The eye rests against this end piece of a pyrometer's sight, and fingers pull and turn the eyepiece by it. Zero is its inner end face, which meets the shoulder of a stem; outward from there the stem's M10 x 0.75 male thread runs from 1.5 to 6 mm. When pushed in, the same face must stop on the mouth of a fixed tube, a ring from 13 to 16 mm in diameter. The eye lens is 8 mm across and 3.5 mm thick at the edge, with a further 0.5 mm of crown towards the eye over its middle 5 mm. Its eye-side edge must lie 13.5 mm out. Expect splashes and air up to 60 °C. 600 a year.

I turn the cup from 6061 and anodise it black, which keeps reflections out of the eye. The neck is 14.5 mm in diameter. That is enough for its end face to land on the fixed tube's mouth, and it leaves 2.25 mm of wall round the M10 thread.

The thread runs 8 mm deep, 2 mm more than the stem needs, so the stem seats on its shoulder first. Thread-locker keeps the cup from unscrewing when fingers turn it, and keeps splashes out of the joint. Beyond it a bore of 8.1 mm leads to the lens shoulder at 13.5 mm. The lens goes in through the thread, whose core of 9.25 mm is wider than the glass, and is bonded.

The eye hole is 5 mm, the width of the crown, so the lens rests on its flat edge. The 1.5 mm web in front of the shoulder keeps the crown behind its outer face. The outer end flares to 20 mm, with a shallow dished recess and rounded rim; the flare gives fingers something to pull on.

As drawn, the cup is not fit for the eye in the hottest air. At 60 °C its metal is as hot as the air and can burn skin within seconds; for a minute's touch, metal should stay below about 51 °C. It must get a rubber guard, 1 mm thick, stretched over the flare and its rim, so that eye and fingers touch no metal there. Even rubber at 60 °C is safe for only about a minute, so looks must stay short.

The model, in CadQuery:

```python
"""Eyecup. z = 0 is its inner end face; outward, to the eye, is minus z."""

import cadquery as cq

FINE = 0.75
EYE_LENS_D = 8
CUP_D = 20
CUP_L = 16.5
NECK_D = 14.5
EYE_HOLE_D = 5
EYE_M = 10
EYE_THREAD_L = 6
EYE_SEAT_Z = -13.5
CUP_OUT = [(CUP_D, -CUP_L), (CUP_D, -CUP_L + 1.5), (NECK_D, -CUP_L + 4), (NECK_D, 0)]
CUP_THREAD_START = -EYE_THREAD_L - 2
EYE_SEAT_D, CUP_CORE_Z = EYE_LENS_D + 0.1, CUP_THREAD_START - 2 * FINE
CUP_IN = [(CUP_D - 2, -CUP_L), (13, -CUP_L + 1.5), (EYE_HOLE_D, -CUP_L + 1.5), (EYE_HOLE_D, EYE_SEAT_Z), (EYE_SEAT_D, EYE_SEAT_Z),
          (EYE_SEAT_D, CUP_CORE_Z), (EYE_M - FINE, CUP_CORE_Z), (EYE_M - FINE, CUP_THREAD_START), (EYE_M, CUP_THREAD_START), (EYE_M, 0)]


def rim(body, d, z):
    """The circular edge of diameter d at height z."""
    return body.edges("%CIRCLE").filter(
        lambda e: abs(e.radius() - d / 2) < 1e-3 and abs(e.Center().z - z) < 1e-3
    )


cup = (
    cq.Workplane("XZ")
    .polyline([(d / 2, z) for d, z in CUP_OUT + CUP_IN[::-1]])
    .close()
    .revolve(360, (0, 0, 0), (0, 1, 0))
)
cup = rim(cup, CUP_D, -CUP_L).fillet(0.5)
cup = rim(cup, NECK_D, -CUP_L + 4).fillet(2)
cup = rim(cup, NECK_D, 0).chamfer(0.2)

result = cup
```
